- Moves 2 l/s of air in a desk vacuum and builds 400 Pa with the inlet blocked.
- Datum: underside of the motor deck, on the shaft's axis; depths downward.
- Shaft: 2 mm, ends at depth 7.8. A straight knurl, 2.15 mm across and 4 mm long, stops 1.5 mm short of the end.
- Motor: 11,500 rpm, 1.4 mN m running, 6.4 at most; anticlockwise from above.
- Two screw heads on the deck at 6 mm from the axis: 4 mm across, 1.6 deep.
- Chamber: floor at depth 10.4 with a 22 mm central inlet; posts leave a radius of 26 free.
- A fixed hollow knob stands in the inlet up to depth 5.4: 10.4 mm outside, 7.8 mm inside.
- Motor's nose: 6.15 mm across, ends at depth 0.1.
- Keep 0.8 mm from everything fixed.
- 100,000 a year, in dry, slightly dusty air.

Pressure follows tip speed. At 45 mm and 11,500 rpm the rim runs at 27 m/s, where ρu² is 880 Pa, and swept-back vanes should give a little under half of it. That meets 400 Pa with nothing to spare, so it needs a test.

Seven vanes, 1.3 mm thick and 7.5 mm high, curve back by 46° against the rotation. They hang from a 1 mm plate and are open below, so the mould parts without slides. They start outside the knob.

The hub is pressed on the knurl with a 1.95 mm bore. PA6 is tough enough to take the teeth without cracking. The bore is blind and 6.9 mm deep: the shaft's end stops the press and sets 0.9 mm under the deck. The 5.4 mm hub turns inside the hollow knob. The plate's middle is dished by 1.6 mm, which keeps 0.9 mm below the screw heads.

CAD program (CadQuery, mm):

```python
"""Impeller. Origin: the middle of the back plate's upper face. It turns anticlockwise, seen from above."""

import math
import cadquery as cq

WALL = 1.6
DRAFT = 1
LEAD_IN = 0.4
FAN_D, FAN_PLATE, FAN_H, FAN_GAP = 45, 1, 8.5, 0.9
VANES, VANE_T, VANE_PATH = 7, 1.3, [(8, 0), (15, -24), (21.3, -46)]  # radius and angle, swept back
HUB_D, HUB_BORE, HUB_FLOOR = 5.4, 1.95, 1
DISH_R, DISH_RIM_R, DISH_H = 9, 12, 1.6  # the back plate dips under the motor's screws
SHAFT_OUT = 9.4
BORE_L = SHAFT_OUT - WALL - FAN_GAP  # the hub is pressed on until the shaft meets the bore's floor
HUB_L = BORE_L + HUB_FLOOR


def lean(height, angle=DRAFT):
    return height * math.tan(math.radians(angle))


def polar(radius, angle):
    return radius * math.cos(math.radians(angle)), radius * math.sin(math.radians(angle))


def turned(points, rounds=()):
    """An outline of (radius, height) points, revolved about Z; rounds: (point's index, radius)."""
    outline = cq.Sketch().polygon([*points, points[0]])
    for index, radius in rounds:
        corner = cq.selectors.NearestToPointSelector((*points[index], 0))
        outline = outline.vertices(corner).fillet(radius).reset()
    return cq.Workplane("XZ").placeSketch(outline).revolve(360, (0, 0, 0), (0, 1, 0))


hub = HUB_D / 2 + lean(HUB_L)

# Back plate and hub
impeller = turned(
    [
        (0, 0),
        (0, -HUB_L),
        (HUB_D / 2, -HUB_L),
        (hub, -FAN_PLATE),
        (FAN_D / 2 - 0.03, -FAN_PLATE),
        (FAN_D / 2, 0),
    ],
    rounds=[(2, 1)],
)

# Vanes
start, middle, end = [polar(*point) for point in VANE_PATH]
vane = (
    cq.Workplane("XY", origin=(0, 0, -FAN_PLATE))
    .moveTo(*start)
    .threePointArc(middle, end)
    .offset2D(VANE_T / 2)
    .extrude(-(FAN_H - FAN_PLATE), taper=DRAFT)
)
for i in range(VANES):
    impeller = impeller.union(vane.rotate((0, 0, 0), (0, 0, 1), i * 360 / VANES))

# The roots of the hub and the vanes, without the plate's rim
inside = FAN_D / 2 - 0.2
impeller = impeller.edges(
    cq.selectors.BoxSelector(
        (-inside, -inside, -FAN_PLATE - 0.01),
        (inside, inside, -FAN_PLATE + 0.01),
        boundingbox=True,
    )
).fillet(0.4)

# Dished middle, and the blind bore
dish = turned(
    [
        (0, 0),
        (0, -DISH_H - FAN_PLATE),
        (DISH_R + 0.3, -DISH_H - FAN_PLATE),
        (DISH_RIM_R + 0.3, -FAN_PLATE),
        (DISH_RIM_R + 0.3, 0),
    ]
)
hollow = turned(
    [(hub - lean(DISH_H), 0), (hub, -DISH_H), (DISH_R, -DISH_H), (DISH_RIM_R, 0)],
    rounds=[(1, 0.3)],
)
bore = turned(
    [
        (0, 0),
        (0, -BORE_L),
        (HUB_BORE / 2, -BORE_L),
        (HUB_BORE / 2, -LEAD_IN),
        (HUB_BORE / 2 + LEAD_IN, 0),
    ]
)

result = impeller.union(dish).cut(hollow).cut(bore)
```
